Under a tilting thruster at an underwater vehicle's front port corner, this piece forms the cage's base and must keep the jet off the hull behind. Taking mm outboard, aft and up from the cage's centre on the ground, the pod turns about (0, −25, 186), sweeps a 72 mm radius and sends a 114 mm jet of 90 N aft or straight down; the hull starts 157 aft and reaches 11 outboard, with an 8 mm bevel on its corner. It bolts to a frame face 82 inboard with M6 at ±30 aft and 100 up, carries four M5 posts at (±59, ±82, 113) below an upper ring of 160 by 270 that starts 256 up, and takes a skid stay's M6 bolt at (−23, 0, 86), in sea water, 12 times a year.

Ring, bridge and a slanted vane in one piece suit nylon powder printing, and 12 a year would never pay for a mould. PA12 stands sea water.

The vane meets the jet at 28°, and the line of its face passes 2 mm outboard of the hull's bevelled corner. It bears at most 90 × sin 28° = 42 N. That acts 73 mm above the ring and gives 3.1 N m, which the ring passes to the two frame screws and the posts. The vane is hollow with 2.5 mm walls and open at both ends, so that powder falls out and neither water nor air is trapped.

Outboard of the vane the end stays open but for an arch 3 mm thick, set edge-on to the flow, and a 6 mm square bar from its top to the vane. A bridge crosses under the pod, with a notch of 52 × 52 mm, open to the front, for the downward jet. The notch frees only part of that jet: the rest of the bridge, which holds the stay's bolt, still covers about 2300 of its 10 200 mm², or 22%, and can take up to 20 N off the jet's upward thrust. The frame screws go into inserts, and the post screws' heads sit 15 mm deep.

The part in FreeCAD (millimetres):

```python
"""Lower ring left. With the vane or the shield at the hull end, and the bridge under the pod."""

import math
import FreeCAD as App
import Part
from FreeCAD import Vector

HALF_WIDTH = 340
SHOULDER_Y = 300
PLATE = 15
SHOULDER_BEVEL = 8
FRAME_X = 232
FRAME_OUT = FRAME_X + PLATE
STAY_X = 306
POD_X = 329
CAGE_Y = 457
CAGE = (80, 135)
CAGE_FULL = 2.6
RING_LOW, RING_HIGH, RING_WIDTH = (86, 113), (256, 288), 24
SHIELD, SHIELD_WINDOW = (89, 3.5, 6), (120, 36)  # where it starts, its two faces; how far the window reaches, and its corner
SHIELD_Z = (RING_LOW[1] - 5, RING_HIGH[0] - 0.3)
VANE_ANGLE, VANE_CLEAR, VANE_WALL, VANE_EDGE = 28, 2, 2.5, 1.5  # the line of the vane's face passes just outboard of the shoulder's corner
VANE_Y, VANE_HEEL = (17, 156), (-38, 122)  # the nose and the tail of that face, and the vane's third corner
JET_ARCH, JET_ARCH_X, JET_TIE = 10, (44, 47), 6  # a front cage's arch: its width, its two faces, and the square bar from its top to the vane
POST_AT = (59, 82)
CAGE_SCREW_Y, CAGE_SCREW_Z = 30, (100, 256)
JET_WAY = (-8, 44, 30)  # the bridge is open under the pod, for the jet: inboard, outboard and rear edge
CAGE_SEAM = (1.2, 0.8)
CLEARANCE = {3: 3.4, 4: 4.5, 5: 5.5, 6: 6.6, 8: 9}
INSERT = {5: (6.4, 10), 6: (8, 12)}  # hole and length of a heat-set insert
X = Vector(1, 0, 0)
Z = Vector(0, 0, 1)
FLAT = App.Placement()
ALONG = App.Placement(Vector(), App.Rotation(Vector(1, 1, 1), 120))  # profiles of (y, z); they are extruded to port


def outline(points):
    """A polygon; a third number rounds that corner."""
    corners = [Vector(p[0], p[1], 0) for p in points]
    ends, arcs = [], []
    for i, here in enumerate(corners):
        if len(points[i]) < 3:
            ends.append((here, here))
            arcs.append(None)
            continue
        r = points[i][2]
        u = (corners[i - 1] - here).normalize()
        v = (corners[(i + 1) % len(corners)] - here).normalize()
        half = u.getAngle(v) / 2
        a, b = here + u * (r / math.tan(half)), here + v * (r / math.tan(half))
        middle = here + (u + v).normalize() * (r / math.sin(half) - r)
        ends.append((a, b))
        arcs.append(Part.Arc(a, middle, b).toShape())
    edges = []
    for i, arc in enumerate(arcs):
        if arc:
            edges.append(arc)
        edges.append(Part.LineSegment(ends[i][1], ends[(i + 1) % len(ends)][0]).toShape())
    return Part.Face(Part.Wire(edges))


def inset(points, by):
    """A convex polygon, given anticlockwise, with every edge moved inward."""
    corners = [Vector(p[0], p[1], 0) for p in points]
    moved = []
    for before, here, after in zip([corners[-1], *corners], corners, [*corners[1:], corners[0]]):
        a = Z.cross(here - before).normalize()
        b = Z.cross(after - here).normalize()
        p = here + (a + b) * (by / (1 + a.dot(b)))
        moved.append((p.x, p.y))
    return moved


def prism(points, plane, start, stop):
    solid = outline(points).translated(Z * start).extrude(Z * (stop - start))
    return solid.transformed(plane.toMatrix())


def block(xs, ys, zs):
    return Part.makeBox(xs[1] - xs[0], ys[1] - ys[0], zs[1] - zs[0], Vector(xs[0], ys[0], zs[0]))


def cleared(size, spots, way, depth, head):
    """Through holes with a counterbore (diameter, depth)."""
    return [
        Part.makeCylinder(CLEARANCE[size] / 2, depth, at, way).fuse(Part.makeCylinder(head[0] / 2, head[1], at, way))
        for at in spots
    ]


def seated(size, spots, way, depth):
    """Holes for heat-set inserts."""
    d = INSERT[size][0]
    return [
        Part.makeCylinder(d / 2, depth, at, way).fuse(Part.makeCone(d / 2, 0, 0.3 * d, at + way * depth, way))
        for at in spots
    ]


def oval_point(angle, by):
    c, s = math.cos(math.radians(angle)), math.sin(math.radians(angle))
    r = (abs(c) ** CAGE_FULL + abs(s) ** CAGE_FULL) ** (-1 / CAGE_FULL)
    return Vector((CAGE[0] - by) * r * c, (CAGE[1] - by) * r * s, 0)


def oval(levels, start):
    """The cage's outline lofted through levels of (z, inset). The closed curves begin at the parameter start."""
    wires = []
    for z, by in levels:
        curve = Part.BSplineCurve()
        curve.interpolate(
            Points=[oval_point(7.5 + 15 * k, by) + Z * z for k in range(24)],
            PeriodicFlag=True,
            Parameters=[float(k) for k in range(25)],
        )
        curve.insertKnot(start, 1)
        knots = curve.getKnots()
        curve.setOrigin(min(range(len(knots)), key=lambda i: abs(knots[i] - start)) + 1)
        wires.append(Part.Wire([curve.toShape()]))
    return Part.makeLoft(wires, True, True)


def ring_seam(levels, half):
    """A seam down the outer wall of a ring and over its top, in a plane where the ring is 2 x half wide."""
    (width, depth), low, high = CAGE_SEAM, levels[0][0], levels[-1][0]
    floor = [(half - by - depth * (z < high), min(z, high - depth)) for z, by in levels]
    points = [(half + 1, low), *floor, (half - RING_WIDTH, high - depth), (half - RING_WIDTH, high + 1), (half + 1, high + 1)]
    return prism([(-y, z) for y, z in points], ALONG, -width / 2, width / 2)


def side_window(reach):
    low, high, r = RING_LOW[1] + 3, RING_HIGH[0] - 3, SHIELD_WINDOW[1]
    return prism([(-reach, low, r), (reach, low, r), (reach, high, r), (-reach, high, r)], ALONG, -100, 100)


def on_vane(y):
    return HALF_WIDTH - POD_X + VANE_CLEAR - (CAGE_Y - SHOULDER_Y + SHOULDER_BEVEL - y) * math.tan(math.radians(VANE_ANGLE)), y


def jet_vane():
    """The hull end of a front cage is open: its arch stands edge-on in the jet, and a hollow vane, which drains at both ends, leads the jet past the shoulder."""
    (foot, top), back, corners = SHIELD_Z, SHIELD_WINDOW[0], [*map(on_vane, VANE_Y), VANE_HEEL]
    arch = block(JET_ARCH_X, (SHIELD[0], back), SHIELD_Z).cut(side_window(back - JET_ARCH))
    tie = block((on_vane(back - JET_TIE)[0] - 1, JET_ARCH_X[1]), (back - JET_TIE, back), (top - JET_TIE, top))
    outer, inner = (
        prism([(*corner, VANE_EDGE) for corner in points], FLAT, foot, top)
        for points in (corners, inset(corners, VANE_WALL))
    )
    return arch.fuse(tie).fuse(outer).cut(inner).removeSplitter()


low, high = RING_LOW
levels = [(low, 6), (low + 6, 0), (high - 3, 0), (high, 3)]

# the outer curves begin in the seam, the inner ones under the vane's nose
ring = oval(levels, 17.5)
ring = ring.cut(ring_seam(levels, CAGE[1]))
ring = ring.cut(oval([(low - 1, RING_WIDTH - 2), (high - 2, RING_WIDTH - 2), (high + 1, RING_WIDTH - 5)], 10.25))

bridge = prism([(-22, low), (38, low), (38, low + 12), (26, high - 4), (-14, high - 4), (-22, low + 16)], ALONG, -62, 62)
ring = ring.fuse(bridge)
ring = ring.cut(prism([(JET_WAY[0], -30), (JET_WAY[1], -30), (JET_WAY[1], JET_WAY[2], 10), (JET_WAY[0], JET_WAY[2], 10)], FLAT, low, high))
ring = ring.fuse(jet_vane())

# frame pad
reach = POD_X - FRAME_OUT
ring = ring.fuse(block((-reach, 18 - reach), (-CAGE_SCREW_Y - 11, CAGE_SCREW_Y + 11), (low + 5, high - 4)))
ring = ring.removeSplitter()

frame_screws = seated(6, [Vector(-reach, k * CAGE_SCREW_Y, CAGE_SCREW_Z[0]) for k in (-1, 1)], X, 13)
post_screws = cleared(5, [Vector(i * POST_AT[0], j * POST_AT[1], low) for i in (-1, 1) for j in (-1, 1)], Z, high - low, (9.5, 15))
stay_bolt = cleared(6, [Vector(STAY_X - POD_X, 0, high - 4)], -Z, high - low - 4, (16, 11))
for hole in frame_screws + post_screws + stay_bolt:
    ring = ring.cut(hole)

result = ring
Part.show(result)
```
